This is the left upright tail surface of a drone, glued at its foot over a hollow tongue 40 mm high on the tail cone; 100 a year. In mm from the boom's axis (x outward, y aft, z up), with the tail cone tapering from 48 across at y 1085 to a blunt end at y 1160, it holds a stabiliser of 160 chord and 19.4 thickness at x -10, leading edge at y 1130, z 86, by M4 screws at y 1172 and 1228. It also carries a rudder 153 long and 48 deep (42 behind the hinge, 6 ahead of it), hinged on a 2 mm wire through y 1264, z 124 and leaning 10° aft, and its servo, 15 x 35.5 x 32.5, centred near (-3, 1218, 152); at 35 m/s the stabiliser brings 60 N and the side wind 26 N.

One piece must combine an airfoil, a servo mount, hinge bearings and a bolted joint. I sinter it in PA12, hollow, with 1.4 mm walls over the front 70 % of the chord. Side wind bends the foot by about 3.7 N m, which causes only about 2 MPa.

The fin tapers from 197 mm chord and 21 mm thickness at the foot to 101 mm chord at the top, 284 mm up. The thick lower part makes room for the tongue and servo.

Solid nylon stays where forces enter: behind the stabiliser, round the servo and along the hinge. An airfoil-shaped pad, 10 mm out from the middle plane, meets the stabiliser squarely, and counterbores sink the screw heads.

The rudder's bay leaves 0.5 mm at each end. The wire runs in a 2.3 mm bore through the fin itself, so no separate lugs are needed. The servo goes in from the inner side.

The model, in build123d:

```python
"""Port fin."""

import functools
import math
from build123d import *

CUT = Mode.SUBTRACT
BOND = 0.15  # glue line
CLEAR = {2: 2.4, 3: 3.4, 4: 4.5, 5: 5.5}  # clearance holes
PILOT = 1.8  # for 2.2 thread-forming screws
TRAILING_LAND = 0.7
PRINT_WALL = 1.4
SURFACE_CHORD = 42
WIRE_BORE = 2.3
CUT_OUT = -7.5
ROD = 60
SERVO, SERVO_AXIS, SERVO_TOP, SERVO_LUG, SERVO_LUG_T = (15, 35.5, 32.5), 8, -3.5, 8, 2
AILERON_HINGE = (965, 268, 2.6)
ELEVATOR_HINGE = (0, 118, 0)
RUDDER_Z, RUDDER_SPAN, RUDDER_WIRE = 124, (-144, 9), (-157, 21)
BOOM = Pos(615, 0, 356)
BOOM_END = 1085
BOOM_END_R = 24
BOOM_TUBE = (42, 40)
FIN = [(-111, 1156, 157, 6), (-104, 1143, 169, 14.5), (0, 1088, 197, 21), (268, 1211, 121, 14.5), (278, 1219, 115, 12), (284, 1234, 101, 6)]  # z, leading edge, chord, thickness
FIN_RAKE = 10
FIN_PAD = 10
SPIGOT = 66
TAIL_CONE = 75
FIN_HOLLOW = 0.7
STAB = Pos(0, 1130, 442)  # level, so that the elevator trims with travel to spare
STAB_CHORD, STAB_THICK, STAB_SCREW_Y, STAB_LEAD_Y, STAB_LEAD_SLOT = 160, 19.4, (42, 98), 22, (14, 9, 3)


def block(x0, x1, y0, y1, z0, z1):
    return Solid.make_box(x1 - x0, y1 - y0, z1 - z0, Plane((x0, y0, z0)))


def pin(d, z0, z1):
    return Solid.make_cylinder(d / 2, z1 - z0, Plane((0, 0, z0)))


def pad(w, h, r, z0, z1):
    """A block with round upright corners, centred on z."""
    with BuildPart() as part:
        with BuildSketch(Plane.XY.offset(z0)):
            RectangleRounded(w, h, r)
        extrude(amount=z1 - z0)
    return part.part


def curve(points, closed=False):
    count = len(points) - (not closed)
    return Edge.make_spline([Vector(p) for p in points], periodic=closed, parameters=[k / count for k in range(count + 1)])


ALONG_X = Rot(Y=90)


def stab_at(x):
    return 0, STAB_CHORD, STAB_THICK, 0


def foil_point(section, k, inset=0.0):
    """(y, z) on a NACA four-digit section; k runs from -1 at the lower trailing edge, by the nose, to 1 at the upper."""
    edge, chord, thick, camber = section

    def outer(k):
        u, r = k * k, abs(k)
        half = 5 * thick * (0.2969 * r - 0.126 * u - 0.3516 * u ** 2 + 0.2843 * u ** 3 - 0.1036 * u ** 4) + TRAILING_LAND * u
        return edge + chord * u, math.copysign(half, k) + 4 * camber * chord * u * (1 - u)

    (y, z), (y0, z0), (y1, z1) = outer(k), outer(k - 1e-5), outer(k + 1e-5)
    run = math.hypot(y1 - y0, z1 - z0)
    return y + inset * (z1 - z0) / run, z - inset * (y1 - y0) / run


def foil_wire(section, place, inset=0.0, end=1.0):
    """A closed section up to `end` of the chord; place turns (y, z) into a point in space."""
    points = [place(*foil_point(section, math.sqrt(end) * k / 14, inset)) for k in range(-14, 15)]
    return Wire([curve(points), Edge.make_line(points[-1], points[0])])


def panel(section_at, x0, x1, inset=0.0):
    """A straight-tapered panel, or the room `inset` under its face, which ends short of the trailing edge."""
    return Solid.make_loft([foil_wire(section_at(x), lambda y, z: (x, y, z), inset, 0.93 if inset > 0 else 1) for x in (x0, x1)], ruled=True)


def hinge_frames():
    """For each kind of surface: its hinge, the turn of its linkage about it, and the way its servo's case points."""
    rake = math.radians(FIN_RAKE)
    edge = FIN[2][1] + FIN[2][2] + RUDDER_Z * math.tan(rake)
    rudder = Plane((0, edge - SURFACE_CHORD / math.cos(rake), RUDDER_Z), (0, -math.sin(rake), -math.cos(rake)), (1, 0, 0)).location
    return {"aileron": (Pos(AILERON_HINGE), -1.5, 1), "elevator": (Pos(ELEVATOR_HINGE), 0, -1), "rudder": (rudder, 3, 1)}


HINGE = {name: at for name, (at, _, _) in hinge_frames().items()}
LINK = {name: at * Rot(X=turn) for name, (at, turn, _) in hinge_frames().items()}
SERVO_WAY = {name: way for name, (_, _, way) in hinge_frames().items()}
SERVO_MID = SERVO[1] / 2 - SERVO_AXIS  # from the output shaft to the middle of the case
SERVO_HOLE_Y, SERVO_HOLE_X = SERVO[1] / 2 + SERVO_LUG / 2, SERVO_TOP - SERVO[2] / 2
BAY = {name: LINK[name] * Pos(0, -ROD + SERVO_WAY[name] * SERVO_MID) for name in LINK}  # the middle of each servo
BAY_X = (-51, 15)


def servo_pocket(name):
    """Room for a servo that goes in from the horn's side, with its arm, lugs, screws and lead."""
    thick, long, tall = SERVO
    with BuildPart() as part:
        add(block(SERVO_TOP - tall - 1, 3.5, -long / 2 - 0.4, long / 2 + 0.4, -30, thick / 2 + (0.2 if name == "rudder" else 20)))
        add(Pos(0, -SERVO_WAY[name] * SERVO_MID) * block(-2.5, 3.5, -12.5, 12.5, -30, -3))
        add(block(SERVO_HOLE_X - 5, SERVO_HOLE_X + 5, -long / 2 - SERVO_LUG - 0.5, long / 2 + SERVO_LUG + 0.5, -30, SERVO_LUG_T / 2))
        add([Pos(SERVO_HOLE_X, s * SERVO_HOLE_Y) * pin(PILOT, 0, 6.3) for s in (-1, 1)])
        add(Pos(0, 0, 1.5 if name == "rudder" else 0) * ALONG_X * pin(7, BAY_X[0] - 4, SERVO_TOP - tall))
    return BAY[name] * part.part


STAB_ON_FIN = BOOM.inverse() * STAB * Pos(BOOM.position.X, 0)  # the stabiliser's frame, moved out to the fin's middle plane
STAB_SCREW_SEAT = 5
SPIGOT_R = BOOM_TUBE[1] / 2 - 0.1


def fin_section(z):
    low, high = next(pair for pair in zip(FIN, FIN[1:]) if z <= pair[1][0])
    return [a + (b - a) * (z - low[0]) / (high[0] - low[0]) for a, b in zip(low, high)]


def fin_body(heights, inset=0.0, end=1.0):
    return Solid.make_loft([foil_wire((edge, chord, thick, 0), lambda y, x: (x, y, z), inset, end) for z, edge, chord, thick in map(fin_section, heights)], ruled=True)


def tail_cone(grow=0.0):
    """The boom's end, with the spigot that goes into the boom."""
    r, spigot, end = BOOM_END_R + grow, SPIGOT_R, BOOM_END + TAIL_CONE + grow
    with BuildPart() as part:
        with BuildSketch(Plane.XY):
            with BuildLine():
                Polyline((0, end), (0, BOOM_END - SPIGOT), (spigot - 1, BOOM_END - SPIGOT), (spigot, BOOM_END - SPIGOT + 1), (spigot, BOOM_END + 0.2), (r, BOOM_END + 0.2))
                Spline((r, BOOM_END + 0.2), (r - 5, BOOM_END + 40), (4 + grow, end), tangents=((0, 1), (-1, 1.3)))
                Line((4 + grow, end), (0, end))
            make_face()
        revolve(axis=Axis.Y)
    return Rot(Y=40) * part.part


def lead_slot(x0, x1):
    """For the elevator's plug, which lies partly in the stabiliser and partly in the starboard fin, this one's mirror image; here the slot stays empty."""
    long, high, r = STAB_LEAD_SLOT
    return Pos(0, STAB_LEAD_Y) * ALONG_X * pad(high, long, r, x0, x1)


@functools.cache
def make_port_fin():
    with BuildPart() as room:
        add(fin_body((0, FIN[3][0]), PRINT_WALL, FIN_HOLLOW))
        add(STAB_ON_FIN * block(-20, 20, STAB_SCREW_Y[0] - 8, STAB_CHORD, -7, 7), mode=CUT)
        add(BAY["rudder"] * block(SERVO_TOP - SERVO[2] - 3, 5.5, -SERVO_HOLE_Y - 7, 60, -20, 20), mode=CUT)
        add(HINGE["rudder"] * block(-200, RUDDER_WIRE[1] + 3, CUT_OUT - 2, 60, -20, 20), mode=CUT)
    with BuildPart() as part:
        add(fin_body([BOND, *(row[0] for row in FIN[3:])]))
        add(STAB_ON_FIN * panel(stab_at, -FIN_PAD, -1))
        add(room.part, mode=CUT)
        add(tail_cone(BOND), mode=CUT)
        add(HINGE["rudder"] * block(RUDDER_SPAN[0] - 0.5, RUDDER_SPAN[1] + 0.5, CUT_OUT, 80, -20, 20), mode=CUT)
        add(HINGE["rudder"] * ALONG_X * pin(WIRE_BORE, RUDDER_WIRE[0] - 10, RUDDER_WIRE[1] + 0.5), mode=CUT)
        add(servo_pocket("rudder"), mode=CUT)
        with Locations(*[STAB_ON_FIN * Pos(STAB_SCREW_SEAT + 8, y) * ALONG_X for y in STAB_SCREW_Y]):
            CounterBoreHole(CLEAR[4] / 2, 4.1, 8, 30)
        add(STAB_ON_FIN * lead_slot(-FIN_PAD - 1, 0), mode=CUT)
    return part.part


result = make_port_fin()
```
